Two brackets, 8,000 a year in all, hold a 1U enclosure in a 19-inch rack and are also what the installer pulls it out by. Taking the enclosure's side, its mid-height and the face of the rack post as datums, the M6 rack screws lie 19.16 mm out and 15.875 up and down, the rack's outer width ends 27.91 mm out, and the side has M4 threads 13.1 mm behind the post's face at 11 up and down and 21.1 behind at mid-height, with a lid's skirt from 27.9 back. A cable pull puts 85 N rearward on one bracket, and a person leaning on the enclosure puts 50 N down on each, 117 mm behind the post's face, on top of the enclosure's own 2.74 kg, which puts 13 N on each some 100 mm behind it; for the carton the bracket must also mount turned inward over the front, within 30 mm of the side.

Turning the bracket over must bring its holes back onto the same threads, so it is symmetric about mid-height. The same piece then serves left and right, outward for the rack and inward for the carton, from one progressive die. It is tumbled and powder coated.

The pull bends the flange beside the case. With 85 N at 19.2 mm and a section 36 mm high, 2.5 mm of S235 sees 44 MPa against its 235. Leaning twists it, and sets the sheet: 50 N at 117 mm is 5,850 N·mm, and the enclosure's own weight adds 13 x 100 = 1,300 N·mm. Together they make 3 x 7,150 / (36 x 2.5²) = 95 MPa in shear, against S235's limit of 135. A sheet of 1.9 mm would see 165 MPa, 22% over the limit, and yield beside the case. The holes in the leg lie 15.6 and 23.6 mm behind the front face, to meet the threads.

The flange is 42.5 mm high, inside one rack unit, with slots of 10 x 6.6 mm. The leg is 29.6 mm long and ends 0.8 mm short of the skirt. 

Between the slots a tab 12 mm wide is folded 14 mm forward to pull by, with a relief cut on each side of its bend. Outer corners are rounded to 3 mm because hands reach here.

The part in CadQuery (millimetres):

```python
"""Rack ear. The bend's outer corner lies on the z axis, the leg along -y and the slotted flange along +x.

The case's side is at x = 0, its mid-height at z = 0 and the rack post's face at y = -EAR_SHEET, behind the flange."""

import cadquery as cq

WIDTH = 430
SHEET = 1.21                            # 18 gauge
COAT_ROOM = 0.4                         # between coated faces that pass each other
SIDE_X = WIDTH / 2 - SHEET - COAT_ROOM
CLEAR = {3: 3.4, 4: 4.5}                # thread: clearance hole
RACK_W, RACK_HOLES, RACK_PITCH = 482.6, 465.1, 31.75
EAR_SHEET, EAR_H, EAR_R = 2.5, 42.5, 3
EAR_LEG, EAR_LEG_H, EAR_NECK = 29.6, 36, 6
GRIP_L, GRIP_W, GRIP_RELIEF = 14, 12, (6, 2.5)               # pull tab between the slots
SLOT_L, SLOT_W = 10, 6.6                # for M6 or 12-24 screws
EAR_HOLES = [(-15.6, -11), (-15.6, 11), (-23.6, 0)]              # in the leg, from the front face and the middle
EAR_W, SLOT_X = RACK_W / 2 - SIDE_X, RACK_HOLES / 2 - SIDE_X


def folded(outline, outer, inner, height, t=SHEET):
    """Bent sheet: an L outline in XY, centred on z, with its outer and inner corners rounded.

    The inside radius of a bend is one thickness.
    """
    return (
        cq.Workplane("XY").workplane(offset=-height / 2)
        .polyline(outline).close().extrude(height)
        .edges(cq.selectors.NearestToPointSelector((*outer, 0))).fillet(2 * t)
        .edges(cq.selectors.NearestToPointSelector((*inner, 0))).fillet(t)
    )


t = EAR_SHEET
ear = folded(
    [(0, -EAR_LEG), (0, 0), (EAR_W, 0), (EAR_W, -t), (t, -t), (t, -EAR_LEG)],
    (0, 0), (t, -t), EAR_LEG_H, t=t,
).edges("|X and <Y").fillet(EAR_R)

step = (EAR_H - EAR_LEG_H) / 2
flange = (
    cq.Workplane("XZ")
    .polyline([(EAR_NECK, -EAR_LEG_H / 2), (EAR_NECK + step, -EAR_H / 2), (EAR_W, -EAR_H / 2),
               (EAR_W, EAR_H / 2), (EAR_NECK + step, EAR_H / 2), (EAR_NECK, EAR_LEG_H / 2)])
    .close().extrude(EAR_SHEET)
    .edges("|Y and >X").fillet(EAR_R)
)
slots = (
    cq.Workplane("XZ")
    .pushPoints([(SLOT_X, -RACK_PITCH / 2), (SLOT_X, RACK_PITCH / 2)])
    .slot2D(SLOT_L, SLOT_W).extrude(EAR_SHEET)
)
relief = (
    cq.Workplane("XZ").center(EAR_W, 0)
    .rect(2 * GRIP_RELIEF[0], GRIP_W + 2 * GRIP_RELIEF[1]).extrude(EAR_SHEET)
)
grip = folded(
    [(SLOT_X, -t), (EAR_W, -t), (EAR_W, GRIP_L), (EAR_W - t, GRIP_L), (EAR_W - t, 0), (SLOT_X, 0)],
    (EAR_W, -t), (EAR_W - t, 0), GRIP_W, t=t,
).edges("|X and >Y").fillet(EAR_R)
holes = cq.Workplane("YZ").pushPoints(EAR_HOLES).circle(CLEAR[4] / 2).extrude(EAR_SHEET)

result = ear.union(flange).cut(slots).cut(relief).union(grip).cut(holes)
```
